Cleaners take the two brush rollers out of a sweeping deck sideways, without tools, and this removable plate holds the rollers' free ends. A debris bin also slides out through it while the plate stays on.

All positions are (y rearward, z from the floor), mm:
- Roller axes (−146, 27) and (−90, 27). Journals of 8 run in ball bearings 22 across and 7 wide, with a 25 × 1.5 flange. The rollers are 54 across and touch the floor.
- M4 studs on the deck at (−175, 50), (−66, 54) and (−116, 102), with hand nuts 16 across.
- Bin: y −177 to −129, z 60 to 91.
- The hood behind is 110 high from y −181 to −110, then 60.5 high back to y −59.5.

Each roller presses on the floor with about 20 N. Expect grit and damp. Quantity: 2,000 a year.

The plate has to keep two bearings in line and come off by hand, so it should be light, flat and rustproof. I cut it from 5 mm aluminium 6061-T6, ream the bearing seats to 21.99 mm and anodise it with the seats masked, since the coat would close them by about 0.01 mm. The bearings are pressed in and come away with the plate, leaving the rollers free to draw out.

Its outline follows the hood's step: 110 high at the front and 61.5 behind. The lower edge is at z 10.5, well off the floor.

The bin passes through a window 49 × 33 mm, which leaves 0.5 mm below it and at each side, and 1.5 mm above. The top corners need that extra 1 mm: they are rounded by 1.5 mm, and with the window's top at z 91.5 the bin's square rim would clear them by only 0.09 mm, less than a moulding varies. With the top at z 92.5 it clears them by 0.5 mm too. The window starts at z 59.5. The hand nut at (−175, 50) reaches up to z 58, so the bin slides over it with the nut in place.

Three plain 4.5 mm holes slip over the studs. The loads are small, so the strip of only 5.5 mm ahead of the window is enough.

The part in OpenSCAD (millimetres):

```openscad
// Sweep end plate.

$fn = 96;

END_T = 5;
SWEEP_D = 54;
SWEEP_Y = [-146, -90];
SWEEP_AXES = [for (y = SWEEP_Y) [y, SWEEP_D / 2]];
SWEEP_HOOD = [-181, -110, -59.5, 110, 60.5];  // front y, step y, rear y, top z, z behind the step
SWEEP_PORTS = [[-175, 50], [-66, 54], [-116, 102]];
PORT_D = 4.5;
BEARING = [8, 22, 7, 25, 1.5];  // F608: bore, outside, width, flange and its width
BEARING_SEAT = BEARING[1] - 0.01;  // N7
BIN = [-177, -129, 60, 91];
BIN_R = 1;
BIN_GAP = 0.5;

front = SWEEP_HOOD[0];
step = SWEEP_HOOD[1];
rear = SWEEP_HOOD[2];
top = SWEEP_HOOD[3];
low = SWEEP_HOOD[4];

// y, z, radius
corners = [
    [front - 2, 16, 3],
    [front + 16, 10.5, 8],
    [rear + 1, 10.5, 4],
    [rear + 1, low + 1, 4],
    [step + 2, low + 1, 4],
    [step + 2, top, 4],
    [front - 2, top, 4]
];

function xy(c) = [c[0], c[1]];
function unit(v) = v / norm(v);

// The arc that rounds the corner at here, between its two neighbours.
function arc(before, here, after, r) =
    let (
        come = unit(here - before),
        go = unit(after - here),
        angle = atan2(cross(come, go), come * go),
        side = sign(angle),
        centre = here - come * r * tan(abs(angle) / 2) + side * r * [-come[1], come[0]],
        start = atan2(come[1], come[0]) - 90 * side,
        n = ceil($fn * abs(angle) / 360)
    )
    [for (i = [0 : n]) centre + r * [cos(start + angle * i / n), sin(start + angle * i / n)]];

// A polygon (x, y, radius) that runs anticlockwise, with its corners rounded.
module outline(corners) {
    n = len(corners);
    polygon([
        for (k = [0 : n - 1])
            each arc(xy(corners[(k + n - 1) % n]), xy(corners[k]), xy(corners[(k + 1) % n]), corners[k][2])
    ]);
}

module span(x0, x1, y0, y1, radius, gap = 0) {
    offset(r = radius + gap)
        translate([x0 + radius, y0 + radius])
            square([x1 - x0 - 2 * radius, y1 - y0 - 2 * radius]);
}

module holes(d, spots) {
    for (at = spots)
        translate(at) circle(d = d);
}

// An end of a deck, from x = 0 to its thickness.
rotate([90, 0, 90])
    linear_extrude(END_T)
        difference() {
            outline(corners);
            holes(BEARING_SEAT, SWEEP_AXES);
            holes(PORT_D, SWEEP_PORTS);
            // the bin slides out here; 1 higher, so that its square rim clears the round corners
            span(BIN[0], BIN[1], BIN[2], BIN[3] + 1, BIN_R, BIN_GAP);
        }
```
